The right wheel arm of a floor robot lies in open half bearings in the chassis. Something must hold it down and limit its 27 degree swing. Coordinates are (outboard, ahead) in mm from the pivot axis at the well's inner wall.

1. Journals: 28 mm across from -3.3 to 0.7 outboard; 8 mm across from 35.6 to 38.5. They push up with 14.5 N and rearward with 31 N.
2. The arm reaches 19 mm above the axis and runs out rearward.
3. Its horn, 3 mm thick, rises between 29.5 and 32.5 outboard. At 22 mm above the axis its front edge is 11.5 ahead with the wheel up, and its rear edge 9.6 behind at full drop. It must stop at both, with up to 20 N.
4. Bosses for 2.9 mm screws, level with the axis: (-7, -20.4), (41.8, -15.4), (30, 22.4).
5. A microswitch that feels full drop has 2 mm holes at (24, -16) and (30.5, -16).

50,000 a year.

Holding down and stopping can share one part: a box of ABS, 22 mm high with walls of about 2 mm, open below and behind. Its side walls carry the upper halves of both bearings, of 28.25 and 8.2 mm. The same mould core forms both, so they stay in line.

The horn passes through a slot in the roof, 4.2 mm wide and 21.1 mm long, whose ends are the two stops. The front end is pressed whenever the robot stands on its wheels, so a block there raises the stop face from 2 to 4.5 mm.

Three lugs reach the bosses, two beside the bearings and one ahead. Two pegs of 1.9 mm on the roof place the switch right behind the slot, where the horn arrives at full drop.

The edges of the open back lean by 3 degrees, so that the mould's halves can shut on each other there without rubbing.

The part in OpenSCAD (millimetres):

```openscad
// Right wheel cap, where it stands in the robot: x outboard and y ahead from the robot's centre, z up from the floor.
// The brief's datum, on the pivot axis at the well's inner wall, is at x 100.5, y 45.4, z 30.

$fn = 96;
eps = 0.01;

WALL = 2;
DRAFT = 0.6;  // degrees
SHUT_OFF = 3;  // degrees of lean on the edges of openings in upright walls
CORNER_R = 1;
CLEAR = 3.2;
SWITCH_T = 5.8;
SWITCH_PINS = [[-3.25, 0], [3.25, 0]];
LEVER_EDGE = 0.9;
LEVER_PRESSED = 5.7;
CASE_RIM = 14;
PINION_Z = 12;
FIRST_Z = 42;
SECOND_Z = 48;
WHEEL_GEAR_Z = 48;
// modules
FINE = 0.5;
MIDDLE = 0.6;
COARSE = 0.8;
FIRST_X = FINE * (PINION_Z + FIRST_Z) / 2;
SECOND_X = FIRST_X + MIDDLE * (PINION_Z + SECOND_Z) / 2;
ARM_L = SECOND_X + COARSE * (PINION_Z + WHEEL_GEAR_Z) / 2;
WHEEL_D = 66;
WHEEL_Y = -10;
ARM_X = 119;
PIVOT_Z = 30;
DROP = 27;
PIVOT_Y = WHEEL_Y + sqrt(pow(ARM_L, 2) - pow(WHEEL_D / 2 - PIVOT_Z, 2));
WELL = [100.5, 136.6, -46.3, 61.6];
SLEEVE_D = 28;
SLEEVE_PLAY = 0.25;
TRUNNION_D = 8;
CAP_ROOF = 52;
CAP_BACK = 26;
CAP_SCREWS = [[93.5, 25], [142.3, 30], [130.5, 67.8]];
CAP_ROOTS = [[101, 29], [137, 30], [129, 61]];
CAP_INNER_R = 2.6;  // the cavity's upright corners
// the horn, ahead of and above the pivot
EYE = [7.5, 34];
EYE_R = 4;
HORN_T = 3;
HORN_HEEL = [-2, 14];
SPRING_X = ARM_X + CASE_RIM - HORN_T / 2;

function turned(p, a) = [p[0] * cos(a) - p[1] * sin(a), p[0] * sin(a) + p[1] * cos(a)];

// Where the horn's rear edge crosses the height z when the wheel hangs at full drop.
function horn_back(z) =
    let (p0 = turned(HORN_HEEL, DROP),
         p1 = turned([EYE[0] - EYE_R, EYE[1] - EYE_R], DROP))
    PIVOT_Y + p0[0] + (p1[0] - p0[0]) * (z - PIVOT_Z - p0[1]) / (p1[1] - p0[1]);

DROP_SWITCH = [SPRING_X - 3.8, horn_back(CAP_ROOF + SWITCH_T - LEVER_EDGE) - LEVER_PRESSED];

slot = [SPRING_X - HORN_T / 2 - 0.6, SPRING_X + HORN_T / 2 + 0.6,
        horn_back(CAP_ROOF), PIVOT_Y + EYE[0] + EYE_R + 0.02];

// A block drawn tight round a post in each corner of the cap.
module cap_outline() {
    inset = 0.3 + CAP_INNER_R;
    hull()
        for (x = [WELL[0] + inset, WELL[1] - inset], y = [20 + CAP_INNER_R, WELL[3] - inset])
            translate([x, y, PIVOT_Z]) children();
}

// Its open back leans.
module cap_body() {
    r = CAP_INNER_R + WALL + 0.2;
    h = CAP_ROOF - PIVOT_Z;
    difference() {
        cap_outline() cylinder(r1 = r, r2 = r - h * tan(DRAFT), h = h);
        translate([0, CAP_BACK, PIVOT_Z])
            rotate([-SHUT_OFF, 0, 0])
                translate([0, -50, -50]) cube([200, 50, 100]);
    }
}

// The hollow, with the edges of its top rounded.
module cap_cavity() {
    h = CAP_ROOF - WALL - PIVOT_Z;
    arc_x = CAP_INNER_R - (h - CORNER_R) * tan(DRAFT) - CORNER_R / cos(DRAFT);
    steps = 24;
    cap_outline()
        rotate_extrude()
            polygon(concat(
                [[0, -eps], [CAP_INNER_R, -eps], [CAP_INNER_R, 0]],
                [for (i = [0:steps])
                    let (a = DRAFT + (90 - DRAFT) * i / steps)
                    [arc_x + CORNER_R * cos(a), h - CORNER_R + CORNER_R * sin(a)]],
                [[0, h]]));
}

module screw_tabs() {
    for (i = [0:len(CAP_SCREWS) - 1])
        translate([0, 0, PIVOT_Z])
            linear_extrude(WALL)
                hull() {
                    translate(CAP_SCREWS[i]) circle(3.3);
                    translate(CAP_ROOTS[i]) circle(3);
                }
}

module bore(d, x0, x1) {
    translate([x0, PIVOT_Y, PIVOT_Z])
        rotate([0, 90, 0]) cylinder(d = d, h = x1 - x0);
}

// The bores of which the cap has the upper halves.
module cap_bearings() {
    bore(SLEEVE_D + SLEEVE_PLAY, WELL[0] - 8, WELL[0] + 2);
    bore(TRUNNION_D + 0.2, WELL[1] - 2, WELL[1] + 4);
}

// The block ahead of the slot, rooted in the roof.
module horn_stop() {
    sink = WALL / 2;
    h = 2.5 + sink;
    w = slot[1] - slot[0] + 3 + 2 * sink * tan(DRAFT);
    l = 4.4 + 2 * sink * tan(DRAFT);
    narrowing = 2 * h * tan(DRAFT);
    translate([SPRING_X, slot[3] + 4.4 / 2, CAP_ROOF - sink])
        linear_extrude(h, scale = [(w - narrowing) / w, (l - narrowing) / l])
            square([w, l], center = true);
}

module switch_pins() {
    for (p = SWITCH_PINS)
        translate([DROP_SWITCH[0] + p[0], DROP_SWITCH[1] + p[1], CAP_ROOF - WALL / 2])
            cylinder(d = 1.9, h = 3 + WALL / 2);
}

difference() {
    union() {
        cap_body();
        screw_tabs();
        horn_stop();
        switch_pins();
    }
    cap_cavity();
    cap_bearings();
    // its ends stop the horn
    translate([slot[0], slot[2], CAP_ROOF - WALL - eps])
        cube([slot[1] - slot[0], slot[3] - slot[2], WALL + 2 * eps]);
    for (p = CAP_SCREWS)
        translate([p[0], p[1], PIVOT_Z - eps])
            cylinder(d = CLEAR, h = WALL + 2 * eps);
}
```
